Cover for the top of a robot arm, closing the guide, the belt and a drive board against drips. A carriage travels along the arm, partly below the cover and partly above it.

Datum: front face of the nose plate; heights from the two seats.
- Front seat: the nose plate's top edge, x 0 to 8, with M3 threads at x 4.5, 35 mm either side of the middle.
- Rear seat: a saddle, flat from x 599 to 728, with M3 threads at x 714, also 35 mm either side. An opening 52 mm wide in the saddle must be covered.
- Between the seats there is no support.
- The belt runs lengthwise below the cover; its outer run reaches 40.6 mm from the middle on one side.
- The carriage's side plates pass 43 mm either side of the middle, its hood 5 mm above the seats, and its cables 3.2 mm below them.
- It is wiped by hand, with about 5 N.
- 60 a year.

The cover has to span 591 mm without touching the cables below or the hood above. A flat strip is the simplest shape that leaves both free, so its thickness decides.

At 3 mm thick and 84 mm wide, I is 189 mm⁴. Taken as freely supported, it sags 0.8 mm under its own weight, and a 5 N hand adds 1.6 mm. The 2.4 mm total stays inside the 3.2 mm above the cables. At 2 mm the hand alone would push it down by more than 5 mm. The top face is 2 mm below the hood.

The belt and the side plates decide the width. At 80 mm the belt's outer run would stand out 0.6 mm beyond the strip's edge, where drips fall on it. The width of 84 mm reaches 1.4 mm past the belt, leaves 1 mm to each side plate and covers the saddle's opening by 16 mm a side. Liquid standing on the strip must still be wiped off before it runs over the edge. Four countersunk M3 screws keep the top smooth for the hood, and 3 mm is thick enough for their heads.

It is laser-cut from 5052 sheet, drilled and countersunk in a jig, and painted.

The model, in CadQuery:

```python
"""Top strip. x = 0 lies 564 mm behind the nose plate's front face, and z = 0 is the height of the two seats."""

import cadquery as cq

CLEAR = 3.4
HEAD = 6.72

SADDLE_L = 164
SPINE_L = 556
NOSE_T = 8
NOSE_X = -SPINE_L - NOSE_T
STRIP_W, STRIP_T = 84, 3  # it covers the belt's outer run, and passes between the carriage's side plates
STRIP_SCREWS = [(x, y) for x in (NOSE_X + 4.5, 150) for y in (-35, 35)]

strip = (
    cq.Workplane("XY", origin=(NOSE_X, 0, 0))
    .box(SADDLE_L - NOSE_X, STRIP_W, STRIP_T, centered=(False, True, False))
    .edges("|Z")
    .fillet(1)
    .faces(">Z")
    .workplane(origin=(0, 0, 0))
    .pushPoints(STRIP_SCREWS)
    .cskHole(CLEAR, HEAD, 90)
)

result = strip
```
